Before anyone works under the raised lift of an inspection station, a fitter screws an M20 × 100 bolt in from behind the column to bar the carriage. This part holds that bolt, and stows it at other times.

- It stands on the top flange of a steel channel. The flange is 60 mm deep, with a 5 mm back sheet against its rear edge.
- The sheet has two bolt holes, 20 mm above the flange and 60 mm apart. One is in line with the carriage's stop dog, the other is for stowing.
- The raised dog's underside is 32 mm above the flange. The dog starts 69 mm in from the sheet's inner face.
- Worst load: 7 kN downward on the bolt, 82 mm in from that face.
- The column is a welded steel structure.
- 60 a year.

The bolt works as a short cantilever, so the block should support it as far forward as the flange allows. I make it 60 mm deep, the full flange, which leaves 22 mm from its front face to the load. Spread along that thread, the 7 kN and its tilting moment give a peak pressure of about 36 MPa, which is low for S235.

The block is sawn from flat bar, 110 × 40 mm, and welded to the flange. At 40 mm high it puts the holes on its own mid-height, with 10 mm of steel above and below. The bolt's top then lies 2 mm under the dog, so it goes in without the lift being moved.

Both holes are threaded right through, so the stowed bolt is held as firmly as the working one. They are tapped after welding, because heat would distort a finished thread.

CAD program (CadQuery, mm):

```python
"""Service block. z runs forward from the back sheet's inner face; y points up from the holes' height, so the flange is at y = -20."""

import cadquery as cq

CHANNEL_H = 60
DOG_X = -50
SERVICE_X, SERVICE_L, SERVICE_H = (DOG_X - 60, DOG_X), 110, 40  # the service bolt is stowed in the first hole; in the second it bars the raised dog
SERVICE_MID = sum(SERVICE_X) / 2

result = (
    cq.Workplane("XY")
    .rect(SERVICE_L, SERVICE_H)
    .pushPoints([(x - SERVICE_MID, 0) for x in SERVICE_X])
    .circle(20 / 2)
    .extrude(CHANNEL_H)
)
```
